Cross member at the inner edge of a sliding roof leaf. Measure from the leaf's middle line, and down from the underside of its skin.

1. Side members lie on top of its ends: 4 mm thick, flush under the skin, starting 451 mm from the middle. Each is held by two M4 countersunk screws from above, 461 mm out and 13 mm apart.
2. Ball slides begin 474 mm out and must stay free.
3. A lengthwise member butts against it 20 mm off the middle, to the left as seen from the seam, with an M5 thread 7.5 mm down.
4. Two rubber buffers with M6 x 12 studs hang below, 300 mm either side, their centres 9 mm from the bar's seam edge; they stop the leaf against 135 N.
5. When the roof is open, a drive pinion 38 mm across lies under this bar, its centre 44 mm off the middle on the same side as the lengthwise member, its top 17 mm down.
6. It carries half of a 10 kg leaf, in jolts of 3 g.
7. Forty a year, outdoors.

The pinion leaves 17 mm of depth, so I use 25 x 15 mm flat bar in 6061 and keep 2 mm clear while the bar is straight. Half the leaf at 3 g is 147 N; spread over the bar it makes about 18 N m and 19 MPa. But over the 970 mm between the slides' middles, at 69 GPa, the same jolt bends the bar by about 3.6 mm, so a plain bar would strike the pinion when the roof is open: it would lack 1.6 mm. The underside therefore has a relief 3 mm deep across the full width, from 24 to 64 mm off the middle on the pinion's side, which is 1 mm past the pinion at each end. The 12 mm left there bear about 30 MPa; the sag grows to about 4 mm and 1 mm stays clear.

The bar is 944 mm long and ends 2 mm short of the slides. Over the last 21 mm its top is milled down by 4 mm, so the side members lap over it and the skin lies on one level. Each lap is 11 mm thick and has two M4 threads right through.

An M5 hole crosses the 25 mm width at half height, countersunk on the seam side so that no head stands out between the leaves. The relief's inner corners are rounded to 1.5 mm and so stay 1 mm from this countersink; square ones would leave 0.4 mm. The M6 threads for the buffers use the full 15 mm, more than the studs' 12. They sit 3.5 mm toward the seam from the bar's centreline. The bar is powder coated after drilling, with its threads plugged.

The model, in CadQuery:

```python
"""Leaf seam bar. z = 0 is its underside and z = 15 the skin's; the seam lies toward -x, and y runs from the leaf's middle line."""

import cadquery as cq

BOX_W = 1000
PROFILE = 30
POST_Y = (BOX_W - PROFILE) / 2
LEAF_L = 550
SEAM_GAP = 1
LEAF_W = 1002
LEAF_TRAVEL = 500
BAY_HALF = LEAF_L - PROFILE
SLIDE_W = 22
SIDE_BAR = (50, 20, 4)
LEAF_BAR_W = 25
LEAF_BAR_H = 15
LEAF_BAR_US = (SEAM_GAP + LEAF_BAR_W / 2, LEAF_L - LEAF_BAR_W / 2)
LEAF_BAR_L, LAP_V, LAP_SCREW_V, LAP_SCREW_U = 2 * POST_Y - SLIDE_W - 4, LEAF_W / 2 - SIDE_BAR[0] - 0.2, 461, 6.5  # the cross bars' ends lap under the side bars
RACK_V = 20
BUFFER_D = 20
BUFFER_V = 300
BUFFER_U = BAY_HALF - LEAF_TRAVEL - BUFFER_D / 2
PINION_V, PINION_D = 44, 38  # the drive pinion, under this bar when the roof is open
PINION_RELIEF = (PINION_D + 2, 3, 1.5)  # length along the bar, depth, radius of its inner corners
CLEAR = {3: 3.4, 4: 4.5, 5: 5.5, 6: 6.6, 8: 9, 10: 11, 12: 13}
SINK = 2.24  # ISO 10642 head over thread diameter
SIDES = (-1, 1)
ON_BASE = (True, True, False)

LAP_H = LEAF_BAR_H - SIDE_BAR[2]

# the relief lets the bar sag over the pinion
relief = (
    cq.Workplane("XY")
    .box(2 * LEAF_BAR_W, PINION_RELIEF[0], 2 * PINION_RELIEF[1])
    .edges("|X")
    .fillet(PINION_RELIEF[2])
    .translate((0, PINION_V, 0))
)

result = (
    cq.Workplane("XY")
    .box(LEAF_BAR_W, LEAF_BAR_L, LAP_H, centered=ON_BASE)
    .union(cq.Workplane("XY").box(LEAF_BAR_W, 2 * LAP_V, LEAF_BAR_H, centered=ON_BASE))
    .cut(relief)
    .faces("<X")
    .workplane(origin=(-LEAF_BAR_W / 2, RACK_V, LEAF_BAR_H / 2))
    .cskHole(CLEAR[5], round(SINK * 5 + 0.1, 1), 90)
    .faces(">Z")
    .workplane(origin=(0, 0, LEAF_BAR_H))
    .rarray(2 * LAP_SCREW_U, 2 * LAP_SCREW_V, 2, 2)
    .hole(4)  # M4
    .faces(">Z")
    .workplane(origin=(0, 0, LEAF_BAR_H))
    .pushPoints([(BUFFER_U - LEAF_BAR_US[0], side * BUFFER_V) for side in SIDES])
    .hole(6)  # M6
)
```
